- Lets the user of a garden chipper see through the deck how full the chip bag below is.
- Datum: centre of a 120 x 44 mm opening in the 3 mm steel deck.
- Fixings in the deck: four M4 threads at ±68 mm along and ±30 mm across; the screws are 8 mm long under the head, the heads 8 mm wide.
- Thread runs from 2.1 to 5 mm below the deck's top face.
- Room on top of the deck: a square tube 45 mm from the centre on one long side, the deck's edge 59 mm away on the other.
- Loads: dropped twigs and a resting hand; dusty chips below.
- Sun, rain and frost.
- 3,000 a year.

Acrylic stays clear in sunlight and cuts cleanly on a laser, so the window is a flat piece of 3 mm cast sheet with no tool of its own. At 3 mm thick, an 8 mm screw reaches 5 mm below the deck's top and uses the whole thread.

It measures 152 x 76 mm, a lap of 16 mm all round the opening, which covers the joint against dust and leaves the hole centres 8 mm from the edge. It ends 38 mm from the centre, clear of the tube at 45 mm.

The holes are 5 mm for M4 screws. Over the 136 mm between screws, acrylic and steel differ by about 0.3 mm for a 40 degree change, and the clearance takes that up. The corners are rounded to 6 mm, so they neither chip nor catch a sleeve.

The part in CadQuery (millimetres):

```python
"""Window."""

import cadquery as cq

WINDOW_L, WINDOW_W, WINDOW_LAP, WINDOW_T = 120, 44, 16, 3

window = (
    cq.Workplane("XY")
    .box(
        WINDOW_L + 2 * WINDOW_LAP,
        WINDOW_W + 2 * WINDOW_LAP,
        WINDOW_T,
        centered=(True, True, False),
    )
    .edges("|Z")
    .fillet(6)
    .faces(">Z")
    .workplane(origin=(0, 0, WINDOW_T))
    .rarray(WINDOW_L + WINDOW_LAP, WINDOW_W + WINDOW_LAP, 2, 2)
    .hole(2 * 2.5)
)

result = window
```
